A welding lathe's tailstock slides on two flat strips above a steel bed. This part carries one strip and holds it clear of the bed.

- Sideways positions are from the bed's centre line. The strip is 26 mm wide and 6 mm thick, from 48 to 74 mm. The bed's top is flat out to 74 mm.
- A clamp plate 110 mm wide and 8 mm thick, centred on the bed, must slide freely under the strip's inner edge. It goes in from the bed's right-hand end.
- The tailstock's foot travels between 35 and 615 mm from that end.
- Load: up to 700 N down, or 400 N up, anywhere along the travel.
- Bed and strip are weldable steel; the strip's top is ground afterwards.
- 120 a year.

This is a spacer under light load, so plain S235 flat bar, sawn to width and length and welded on, is enough. No face needs machining, because the strip above is ground after welding.

The section is 17 × 10 mm. With its outer face at 74 mm, level with the strip's edge, the inner face stands at 57 mm. That clears the clamp plate's edge, at 55 mm, by 2 mm and leaves the strip a 9 mm lip for the plate to pull on. The 10 mm height gives the 8 mm plate 2 mm of play. The seams to bed and strip go on the outer side only: a 3 mm fillet on the inner side would reach in to 54 mm and foul the plate.

It is 635 mm long. Starting at the bed's right-hand end, it passes the foot's furthest position by 20 mm. It has no holes or end stops, so the plate can enter from the end.

The model, in CadQuery:

```python
"""Way bar.

x = 0 is the bar's left end, 635 mm from the bed's right-hand end; y = 0 is the middle of its width, 65.5 mm from the bed's centre line; z = 0 is the bed's top.
"""

import cadquery as cq

BED_L = 1100
WAY_START = 465
WAY_BAR_W = 17
WAY_BAR_H = 10
WAY_L = BED_L - WAY_START


result = cq.Workplane("XY").box(WAY_L, WAY_BAR_W, WAY_BAR_H, centered=(False, True, False))
```
